Under the roof at the back of a lathe, pipes and cables run sideways before they turn forward to the second spindle and the operator's side. They need a tray; 40 a year.

x runs along the machine, y to the rear from the spindle line, z from the floor. The tray hangs on the front faces, at y 1,238, of three 60 mm posts at x −390, −280 and 770. Its right end meets an upright cable tray at x 1,780. The lines lie at z 2,252 in two flat looms side by side, 109 and 80 mm wide, with cables in a second layer. Allow 10 kg per metre.

Between x 990 and 1,445 they leave forward over the front edge, onto a sloping tray that joins at y 1,030 with its top at z 2,246. Other cables run underneath, up to z 2,236 behind y 1,050 and up to z 2,212 in front of it. The air carries some oil mist.

Two looms of 109 and 80 mm need 189 mm, so the tray is 208 mm deep from the posts to its front edge. It is 2,190 mm long, from the first post to the upright tray. Laser-cut 3 mm DC01 with one fold is enough between the posts; where it hangs on them, flat bars of S235 hold it out. It is welded to the posts and powder-coated with the frame.

The front lip is folded down by 30 mm. An upright lip would stand in the way of every line that leaves forward. Turned down, it also gives the sloping tray a face to be welded to, and it clears the cables underneath.

The lip carries the tray between posts, about 990 mm apart. A flat strip of 208 × 3 mm has a second moment of area of about 470 mm⁴; with the lip it is about 21,500 mm⁴.

The lip doesn't touch the posts, though, and the flat sheet alone is too weak to hold the tray out there, 208 mm deep. The post at x 770 bears about 1.03 m of it. With 10 kg of lines and 5.5 kg of sheet per metre that is 16 kg, about 104 mm in front of the post, or 16 N m. On a 60 × 3 mm edge of sheet this gives about 180 MPa, and DC01 can yield from 140 MPa, so a tray without bars may bend down at the front. A 40 × 8 mm flat bar, 200 mm long, therefore lies under it at each of the three posts, welded to the post and to the tray. The bar alone carries the load and its own 0.5 kg at about 40 MPa, and stays 5 mm above the cables underneath.

CAD program (CadQuery, mm):

```python
"""High tray."""

import cadquery as cq

SHEET = 2
PLATE = 3
LEFT_X = -1812
RIGHT_X = 1900
REAR_Y = 1300
TUBE = 60
FRAME_X, FRAME_Y = (LEFT_X + SHEET + TUBE / 2, RIGHT_X - SHEET - TUBE / 2), REAR_Y - SHEET - TUBE / 2
REAR_POSTS_X = (FRAME_X[0], -390, -280, 770, FRAME_X[1])
HIGH_TRAY_Y = 1030
HIGH_TRAY_Z = 2252
RISER_TRAY_X = 1783
BAR_WIDTH, BAR_THICK, BAR_LENGTH = 40, 8, 200  # flat bar under the tray at each post

start_x, end_x = REAR_POSTS_X[1] - 20, RISER_TRAY_X - PLATE
back_y = FRAME_Y - TUBE / 2
bend = 2 * PLATE  # outside radius, with an inside radius of one thickness

# welded to the posts and to the tray; they end short of the fold
bars = (
    cq.Workplane("XY", origin=(0, back_y - BAR_LENGTH / 2, HIGH_TRAY_Z - PLATE))
    .pushPoints([(x, 0) for x in REAR_POSTS_X[1:4]])
    .rect(BAR_WIDTH, BAR_LENGTH)
    .extrude(-BAR_THICK)
)

result = (
    cq.Workplane("YZ", origin=(start_x, 0, 0))
    .moveTo(HIGH_TRAY_Y, HIGH_TRAY_Z - 30)
    .lineTo(HIGH_TRAY_Y, HIGH_TRAY_Z - bend)
    .tangentArcPoint((HIGH_TRAY_Y + bend, HIGH_TRAY_Z), relative=False)
    .lineTo(back_y, HIGH_TRAY_Z)
    .lineTo(back_y, HIGH_TRAY_Z - PLATE)
    .lineTo(HIGH_TRAY_Y + bend, HIGH_TRAY_Z - PLATE)
    .tangentArcPoint((HIGH_TRAY_Y + PLATE, HIGH_TRAY_Z - bend), relative=False)
    .lineTo(HIGH_TRAY_Y + PLATE, HIGH_TRAY_Z - 30)
    .close()
    .extrude(end_x - start_x)
    .union(bars)
)
```
